Two toothed belts raise and lower each door of a delivery robot. Each belt is cut from a roll, and its two ends must be joined and tied to the door's steel carrier, which runs on a rail. Design that joint.

- Belt: 5 mm pitch, 6 mm wide, back 1.7 mm thick. It runs parallel to the rail, with the inner face of its back 18.5 mm from the rail's axis and its teeth toward the rail.
- The belt lies 2 to 8 mm from the carrier's flat inner face. A fixed wall stands 10 mm from that face. On the upper door, a 6 mm spacer with clearance for the screws lines the carrier, and its inner face counts as the carrier's.
- The rail's carriage reaches 10 mm from the axis.
- Two 2.9 mm tapping screws come through the carrier, 27 mm from the axis and 30 mm apart along the belt. Their slots, 3.2 mm wide, let them shift 5 mm along the belt, so that the joint finds the belt's teeth with the door square.
- Pull: up to 42 N, if one belt takes the whole motor force.
- It must go on with the belt already threaded.
- 8,000 a year.

The belt is already in place, so the joint has to slip over its edge from the side. That gives an open channel: a 1.8 mm floor against the carrier, and two jaws that stand up from it. One jaw has ten grooves at 5 mm pitch. The other, 2 mm thick, backs the belt across a gap of 1.7 mm, so the teeth cannot climb out.

Five teeth of each belt end lie in the grooves. At 42 N that is 8.4 N a tooth, light work for acetal, which is also tough enough for tapping screws. The 8,000 pieces a year justify a mould, and all grooves run in its opening direction, so it needs no slides.

Two bosses with 2.3 mm holes take the screws beside the belt. As the carrier's holes are slots, friction passes the pull on: at a coefficient of 0.15, 42 N needs 140 N of clamping from each screw. Should the acetal creep and the grip slip, the slots' ends stop it after about 5 mm at most. The whole part is 9.6 mm deep, 0.4 mm short of the fixed wall, and begins 14 mm from the rail's axis, 4 mm clear of the carriage.

CAD program (FreeCAD, mm):

```python
"""Belt grip. Joins the belt's two ends, five teeth of each: one jaw has the teeth, the other backs them. X runs from the rail's axis; z = 0 is the carrier's inner face, and the fixed wall lies toward -Z."""

import math
import FreeCAD as App
import Part
from FreeCAD import Vector

BELT_PITCH = 5
BELT_BACK = 1.7
PULLEY_R = 18.5
GRIP_L = 50
GRIP_SCREWS = [(27, -15), (27, 15)]


def slope(degrees):
    return math.tan(math.radians(degrees))


def slot(x, y, z, length, width, height):
    """A round-ended slot along X, centred on (x, y) and rising from z."""
    r = width / 2
    c = length / 2 - r
    a, b = Vector(x - c, y - r, z), Vector(x + c, y - r, z)
    d, e = Vector(x + c, y + r, z), Vector(x - c, y + r, z)
    wire = Part.Wire([
        Part.LineSegment(a, b).toShape(),
        Part.Arc(b, Vector(x + length / 2, y, z), d).toShape(),
        Part.LineSegment(d, e).toShape(),
        Part.Arc(e, Vector(x - length / 2, y, z), a).toShape(),
    ])
    return Part.Face(wire).extrude(Vector(0, 0, height))


GRIP_FLOOR, GRIP_DEPTH = 1.8, 9.6

back = PULLEY_R + BELT_BACK
jaw_h = GRIP_DEPTH - GRIP_FLOOR

x0, x1 = PULLEY_R - 4.5, GRIP_SCREWS[0][0] + 4.5
floor = Part.makeBox(x1 - x0, GRIP_L + 1, GRIP_FLOOR, Vector(x0, -GRIP_L / 2 - 0.5, -GRIP_FLOOR))
corners = [e for e in floor.Edges if e.BoundBox.ZLength > GRIP_FLOOR / 2]
floor = floor.makeFillet(1, corners)

toothed = Part.makeBox(3.8, GRIP_L, jaw_h, Vector(PULLEY_R - 3.8, -GRIP_L / 2, -GRIP_DEPTH))
count = GRIP_L // BELT_PITCH
for i in range(count):
    y = (i - (count - 1) / 2) * BELT_PITCH
    toothed = toothed.cut(slot(PULLEY_R, y, -GRIP_DEPTH - 1, 4.4, 3.2, jaw_h + 2))

backing = Part.makeBox(2, GRIP_L, jaw_h, Vector(back, -GRIP_L / 2, -GRIP_DEPTH))

pegs = [
    Part.makeCone(6.5 / 2, 6.5 / 2 - jaw_h * slope(1), jaw_h, Vector(x, y, -GRIP_FLOOR), Vector(0, 0, -1))
    for x, y in GRIP_SCREWS
]
grip = floor.multiFuse([toothed, backing] + pegs).removeSplitter()

for x, y in GRIP_SCREWS:
    grip = grip.cut(Part.makeCylinder(2.3 / 2, GRIP_DEPTH + 2, Vector(x, y, -GRIP_DEPTH - 1)))

result = grip
Part.show(result)
```
